Wheel-side half of a small gearbox with its motor; 200,000 a year, indoors. Datum: axle axis on the parting plane, x towards the motor, z towards the wheel.

- Inner half: 22.5 wide, x -11.2 to 26, then a motor neck to x 38.6; pegs 1.7 x 2.5 at (24, ±9.2) and (-8.6, ±8.6).
- Output shaft: journal 5.52, z 7.5 to 10.6; its collar, 7.6 across, ends at z 7.7. Wheel load 0.5 N at z 18.8; wheel's back at z 17.
- Fixed 2 mm pin at x 11.25, ending at z 9.6 ±0.5.
- Gears reach radius 8.7 round both axes, up to z 7.7.
- Motor along x: 20.1 across, flats 15.1 apart facing z, front face at x 27.6, nose 6.1. A strap eye, 1.2 thick with a 4.6 x 6 window from x 32.5, pulls it home.
- Screws 2 x 16, heads 3.8, at (23.3, ±5.8), 8 mm into the inner half.
- Bracket holes: 3 mm at (20.6, ±8.75), 2.8 mm at (-13.9, 0).

ABS, injection moulded, because it holds its shape and takes the bearing in one piece. Everything opens along z, so the tool needs no slides. Even the strap's hook is formed through a window under its lip.

Walls are 1.3 mm, and 1.0 mm round the motor. The pocket gives the can 0.1 mm of radial play.

The axle runs in a 5.66 mm bore. A ring 8 mm across makes that bearing 2.3 mm long, lead-in included, where the wall alone would give 1.3. The ring's inner face at z 7.8 leaves the collar 0.1 mm of end play.

The fixed pin may come 0.5 mm long, so its blind hole runs to z 10.2. That is beyond the case's face at 9.4, and a 4 mm stud outside covers it. The stud ends at z 11.4, well short of the wheel.

The screw heads sit in 1.4 mm recesses, which puts half of each 16 mm screw in either half. Peg and pin holes have lead-ins, since all of them must find their places at once when the case closes.

The model, in FreeCAD:

```python
"""Outer case."""

import math
import FreeCAD as App
import Part
from FreeCAD import Vector

DRAFT = 0.6  # on moulded walls; seats and short faces have none
SLOPE = math.tan(math.radians(DRAFT))
CASE_REAR, CASE_FRONT, CASE_W, CASE_HALF, CASE_WALL = -11.2, 26, 22.5, 9.4, 1.3
CASE_REAR_R, CASE_FRONT_R, CASE_EDGE_R = 4, 0.8, 0.4
NECK_END, NECK_D, NECK_HALF, NECK_R = 38.6, 22.3, 8.6, 3
MOTOR_SEAT, MOTOR_PLAY = 27.6, 0.1
LUG_END, LUG_W, LUG_HALF, LUG_HOLE_X, LUG_HOLE = -16.4, 5, 1.3, -13.9, 2.8
MOUNT_AT, MOUNT_HOLE = (20.6, 8.75), 3
SCREW_AT = (23.3, 5.8)
SCREW_SINK = 1.4
SCREW_SINK_D = 4
SCREW_HOLE = 2.2
PEGS_AT = ((24, 9.2), (-8.6, 8.6))
PEG_HOLE = 1.8
HOOK_TIP, HOOK_ROOT, HOOK_END, HOOK_W, HOOK_GAP, HOOK_H, HOOK_WINDOW = 31, 32.2, 33.8, 5.4, 1.3, 2.3, 0.2
HOOK_R = (1.2, 0.4)  # its back, over which the strap slides on, and its tip
STUD_D, STUD_H, STUD_R, RING_D, RING_H = 4, 2, 0.6, 8, 0.7  # on the outer face, behind the wheel
PIN_L = 18
PIN_FOOT = -8.4
PIN_BOSS = 4.4
PIN_BORE = 2.08
LEAD_IN = 0.3
PIN_SPARE = 0.6  # room beyond the fixed pin's end, as ISO 8734 holds this length to 0.5 either way
PIN_ROOM = PIN_FOOT + PIN_L + PIN_SPARE  # how far the hole for the fixed pin's free end reaches
MODULE = 0.5
PINION_TEETH, WHEEL_TEETH = 13, 32
CENTRES = MODULE * (PINION_TEETH + WHEEL_TEETH) / 2
THRUST_FACE = 7.8
JOURNAL_HOLE = 5.66
CAN_D = 20.1
CAN_FLATS = 15.1
NOSE_D = 6.1
SIDES = (-1, 1)  # towards -y and +y


def both(*points):
    """Each point and its mirror image across the x axis."""
    return [Vector(x, side * y, 0) for x, y in points for side in SIDES]


def lead_in(d, at, depth=LEAD_IN):
    """The chamfer at the mouth of a hole that runs up from the given point."""
    return Part.makeCone(d / 2 + depth, d / 2, depth, at)


def drafted_cone(radius, height, at):
    """A cone that widens upwards by the draft."""
    return Part.makeCone(radius, radius + SLOPE * height, height, at)


def xz_prism(points, half_width):
    """A polygon in the xz plane, extruded to both sides."""
    corners = [Vector(x, -half_width, z) for x, z in points]
    face = Part.Face(Part.makePolygon(corners + corners[:1]))
    return face.extrude(Vector(0, 2 * half_width, 0))


def case_outline(inset, z=0):
    rear, front, side = CASE_REAR + inset, CASE_FRONT - inset, CASE_W / 2 - inset
    rear_r, front_r = CASE_REAR_R - inset, max(CASE_FRONT_R - inset, 0)
    # each corner with its radius and the way to the inside
    corners = [
        (rear, -side, rear_r, 1, 1),
        (front, -side, front_r, -1, 1),
        (front, side, front_r, -1, -1),
        (rear, side, rear_r, 1, -1),
    ]
    arcs, ends = [], []
    for x, y, r, dx, dy in corners:
        along_x, along_y = Vector(x + dx * r, y, z), Vector(x, y + dy * r, z)
        first, last = (along_y, along_x) if dx == dy else (along_x, along_y)
        ends.append((first, last))
        k = r * (1 - math.sqrt(0.5))
        arcs.append(Part.Arc(first, Vector(x + dx * k, y + dy * k, z), last).toShape() if r else None)
    edges = []
    for i, arc in enumerate(arcs):
        if arc:
            edges.append(arc)
        edges.append(Part.LineSegment(ends[i][1], ends[(i + 1) % 4][0]).toShape())
    return Part.Wire(edges)


def case_block(inset, height):
    """The case's outline, drawn up with draft."""
    return Part.makeLoft([case_outline(inset), case_outline(inset + SLOPE * height, height)], True, True)


def half_barrel(d, half, start, end, corner=0):
    """Half of a flat-sided barrel along x, above the parting, with draft on its ends."""
    barrel = Part.makeCylinder(d / 2, end - start).rotated(Vector(0, 0, 0), Vector(0, 1, 0), 90)
    barrel = barrel.translated(Vector(start, 0, 0))
    barrel = barrel.common(Part.makeBox(end - start, 2 * d, 2 * half, Vector(start, -d, -half)))
    if corner:
        edges = [e for e in barrel.Edges if abs(e.CenterOfMass.z) > half - 0.1 and e.BoundBox.XLength > 1]
        barrel = barrel.makeFillet(corner, edges)
    return barrel.common(xz_prism([(start, 0), (end, 0), (end - SLOPE * d, d), (start + SLOPE * d, d)], d))


def case_room():
    """The gear chamber and the motor's pocket in one case half."""
    depth = CASE_HALF - CASE_WALL
    posts = [(MOUNT_AT, MOUNT_HOLE / 2 + 1), (SCREW_AT, SCREW_SINK_D / 2 + 0.5), *[(at, PEG_HOLE / 2 + 0.9) for at in PEGS_AT]]
    pocket = half_barrel(CAN_D + 2 * MOTOR_PLAY, CAN_FLATS / 2 + MOTOR_PLAY / 2, MOTOR_SEAT - SLOPE * CAN_FLATS / 2, NECK_END + 1)
    nose = half_barrel(NOSE_D + MOTOR_PLAY, NOSE_D, CASE_FRONT - 2 * CASE_WALL, MOTOR_SEAT + 1)
    room = case_block(CASE_WALL, depth)
    for at, radius in posts:
        for point in both(at):
            room = room.cut(drafted_cone(radius, depth, point))
    room = room.fuse([pocket, nose]).removeSplitter()
    return max(room.Solids, key=lambda solid: solid.Volume)


def case_half():
    """What both halves share: z runs from the parting to the half's own face."""
    neck, room = half_barrel(NECK_D, NECK_HALF, CASE_FRONT - CASE_WALL, NECK_END, NECK_R), case_room()
    case = case_block(0, CASE_HALF)
    case = case.makeFillet(CASE_EDGE_R, [e for e in case.Edges if e.CenterOfMass.z > CASE_HALF - 0.01])
    lug = Part.makeBox(CASE_REAR + 1 - LUG_END, LUG_W, LUG_HALF, Vector(LUG_END, -LUG_W / 2, 0))
    # for the strap
    lip, top = NECK_HALF + HOOK_GAP, NECK_HALF + HOOK_H
    hook = xz_prism([(HOOK_ROOT, NECK_HALF), (HOOK_END, NECK_HALF), (HOOK_END, top), (HOOK_TIP, top), (HOOK_TIP, lip), (HOOK_ROOT, lip)], HOOK_W / 2)
    for x, radius in zip((HOOK_END, HOOK_TIP), HOOK_R):
        hook = hook.makeFillet(radius, [e for e in hook.Edges if e.CenterOfMass.distanceToPoint(Vector(x, 0, top)) < 0.01])
    case = case.fuse(neck).fuse(lug).fuse(hook).removeSplitter()
    case = case.cut(room)
    # window under the hook's lip
    window_l, window_w = HOOK_ROOT - HOOK_TIP + HOOK_WINDOW, HOOK_W + 2 * HOOK_WINDOW
    case = case.cut(Part.makeBox(window_l, window_w, 2, Vector(HOOK_ROOT - window_l, -window_w / 2, NECK_HALF - 2)))
    for point in both(MOUNT_AT):
        case = case.cut(drafted_cone(MOUNT_HOLE / 2, CASE_HALF, point))
    return case.cut(Part.makeCylinder(LUG_HOLE / 2, LUG_HALF, Vector(LUG_HOLE_X, 0, 0)))


case, floor = case_half(), CASE_HALF - CASE_WALL

axle = Vector(0, 0, THRUST_FACE)
case = case.fuse(Part.makeCylinder(RING_D / 2, CASE_HALF + RING_H - THRUST_FACE, axle)).removeSplitter()  # outer bearing of the axle
case = case.cut(Part.makeCylinder(JOURNAL_HOLE / 2, CASE_HALF, axle))
case = case.cut(lead_in(JOURNAL_HOLE, axle))

stud = Part.makeCylinder(STUD_D / 2, STUD_H, Vector(CENTRES, 0, CASE_HALF))
stud = stud.makeFillet(STUD_R, [e for e in stud.Edges if e.CenterOfMass.z > CASE_HALF + STUD_H - 0.01])
pin = Vector(CENTRES, 0, THRUST_FACE)
boss = Part.makeCylinder(PIN_BOSS / 2, floor - THRUST_FACE, pin)
case = case.fuse(stud).fuse(boss).removeSplitter()
case = case.cut(Part.makeCylinder(PIN_BORE / 2, PIN_ROOM - THRUST_FACE, pin))
case = case.cut(lead_in(PIN_BORE, pin, 0.4))

for point in both(*PEGS_AT):
    case = case.cut(drafted_cone(PEG_HOLE / 2, CASE_HALF, point))
    case = case.cut(lead_in(PEG_HOLE + 2 * SLOPE * LEAD_IN, point))

for point in both(SCREW_AT):
    case = case.cut(drafted_cone(SCREW_HOLE / 2, CASE_HALF, point))
    case = case.cut(Part.makeCylinder(SCREW_SINK_D / 2, SCREW_SINK, point + Vector(0, 0, CASE_HALF - SCREW_SINK)))

result = case.removeSplitter()
Part.show(result)
```
